One side wall of a lifting arm's turret, standing on a floor plate. The datum is the slew axis (x forward) at the floor's top.

- Link pins, 35 mm: a fixed one at height 506, and one at 336 that shifts 3.5 mm each way. With the full load each brings up to 22 kN. A 12 mm doubler will back both.
- M10 screw at 421. It clamps a plate that joins the two pins outside. M12 screws in two lugs, welded on the outer face at height 336 from x ±38 outward, shift the plate's lower end and hold it.
- Cylinder bearing housings at 236 and 776: 58 mm spigots, M8 screws on a 54 mm square, 74 mm bodies.
- Two M6 screws at height 57, x ±30.
- Rear wall, 260 mm wide between outer faces 280 mm apart. It starts at x -107 and leans forward 3.2 degrees.
- Lift-stop bracket, 34 mm wide, on the front at x 105, heights 210 to 294. Its 12 mm side plate laps the outer face from x 50.
- While the brake disc is fitted, its rim passes through the wall at x -73 to 32, heights 16 to 30, and up to 40 from x 20 on.

Bending at the foot: 5.6 kN m. 60 a year.

A thin flat sheet has free edges that can buckle, and a thick plate would be heavy on a slewing part. So I fold a channel from 5 mm S355, with 34 mm lips at front and rear. The lips also give the rear wall and the stop bracket a face to weld to.

The rear edge leans with the wall, so the cheek tapers from 212 mm at the foot to 166 mm at the top. At 822 mm height it just covers the upper bearing housing.

The worst section is at the slot for the disc's rim. There the channel keeps a modulus of about 48,500 mm3 at its rear edge, and 5.6 kN m gives 115 MPa.

At the upper pin 5 mm alone would see 22,000 / (35 x 5) = 126 MPa of bearing pressure; with the doubler it is 37. The upper pin has a round hole. The lower one has a slot of 43 x 36 mm, which allows its shift. It does not bear on the wall there: the plate outside takes its load to the lugs and the upper pin. A third 6.6 mm hole lies midway between those for the M6 screws.

The model, in CadQuery:

```python
"""Left cheek."""

from math import cos, radians, sin, tan
import cadquery as cq

PIVOT_Z, PIVOT_GAP = 1489, 170
CLEAR = {4: 4.5, 5: 5.5, 6: 6.6, 8: 9, 10: 11, 12: 13.5, 16: 17.5, 20: 20.5, 22: 22.5}
SLEW_FLANGE_T = 30
SEAT_Z = 828
SLEW_Z = SEAT_Z + SLEW_FLANGE_T
SLEW_HUB_L = 125
CHEEK_Z = SLEW_Z + SLEW_HUB_L
CHEEK_H = 822
CHEEK_T = 5
CHEEK_LIP = 34
CHEEK_FRONT, CHEEK_HEEL, CHEEK_LEAN = 105, -107, 3.2
CHEEK_SLOT = [(-73, 16), (32, 16), (32, 40), (20, 40), (20, 30), (-73, 30)]
CHEEK_HOLE_PITCH = 30
TORQUE_ROD_Z = 1040
DRIFT_ROOM = 8
ANCHOR_DZ = 270
ANCHOR_PITCH = 54
ANCHOR_SPIGOT_D = 58
LINK_BEARING = (35, 72, 28)  # bore, outer diameter and width of the links' bearings; the pins fit the bore
PIN_D = LINK_BEARING[0]
SIDES = (1, -1)


def square(w, h=None):
    return [(i * w / 2, j * (h or w) / 2) for i in SIDES for j in SIDES]


def edge_flange(a, b, thickness, length):
    """A flange folded up from the edge a-b of the sheet, with an inside radius of one thickness.
    length is its flat length."""
    start, end = cq.Vector(*b, 0), cq.Vector(*a, 0)
    along = end - start
    outward = cq.Vector(0, 0, 1).cross(along)
    r, t = 2 * thickness, thickness
    c = sin(radians(45))
    return (
        cq.Workplane(cq.Plane(origin=start, xDir=outward, normal=along))
        .moveTo(0, 0)
        .threePointArc((r * c, r - r * c), (r, r))
        .lineTo(r, r + length)
        .lineTo(r - t, r + length)
        .lineTo(r - t, r)
        .threePointArc(((r - t) * c, r - (r - t) * c), (0, t))
        .close()
        .extrude(along.Length)
    )


def drift_slot(y):
    """Room to shift the lower pin, which cancels the forearm's drift."""
    return (
        cq.Workplane("XY")
        .box(PIN_D + DRIFT_ROOM, PIN_D + 1, CHEEK_T, centered=(True, True, False))
        .edges("|Z")
        .fillet(PIN_D / 2)
        .translate((0, y, 0))
    )


def cheek():
    """A tapered channel; y is the height over the floor. Its outer face lies on z = 0, and its lips point inward, to +z."""
    setback = 2 * CHEEK_T
    front, heel = CHEEK_FRONT - setback, CHEEK_HEEL + setback / cos(radians(CHEEK_LEAN))
    corners = [(heel, 0), (front, 0), (front, CHEEK_H), (heel + CHEEK_H * tan(radians(CHEEK_LEAN)), CHEEK_H)]
    pivot = PIVOT_Z - CHEEK_Z
    anchors = [pivot + s * ANCHOR_DZ for s in SIDES]
    return (
        cq.Workplane("XY")
        .polyline(corners)
        .close()
        .extrude(CHEEK_T)
        .union(edge_flange(corners[1], corners[2], CHEEK_T, CHEEK_LIP - setback))
        .union(edge_flange(corners[3], corners[0], CHEEK_T, CHEEK_LIP - setback))
        .cut(drift_slot(pivot - PIVOT_GAP))
        .pushPoints([(0, pivot)])
        .circle(PIN_D / 2)
        .cutBlind(CHEEK_T)
        .pushPoints([(0, pivot - PIVOT_GAP / 2)])
        .circle(CLEAR[10] / 2)
        .cutBlind(CHEEK_T)
        .polyline(CHEEK_SLOT)
        .close()
        .cutBlind(CHEEK_T)
        .pushPoints([(0, y) for y in anchors])
        .circle((ANCHOR_SPIGOT_D + 0.3) / 2)
        .cutBlind(CHEEK_T)
        .pushPoints([(x, anchor + y) for anchor in anchors for x, y in square(ANCHOR_PITCH)])
        .circle(CLEAR[8] / 2)
        .cutBlind(CHEEK_T)
        .pushPoints([(k * CHEEK_HOLE_PITCH, TORQUE_ROD_Z - CHEEK_Z) for k in (-1, 0, 1)])
        .circle(CLEAR[6] / 2)
        .cutBlind(CHEEK_T)
    )


result = cheek()
```
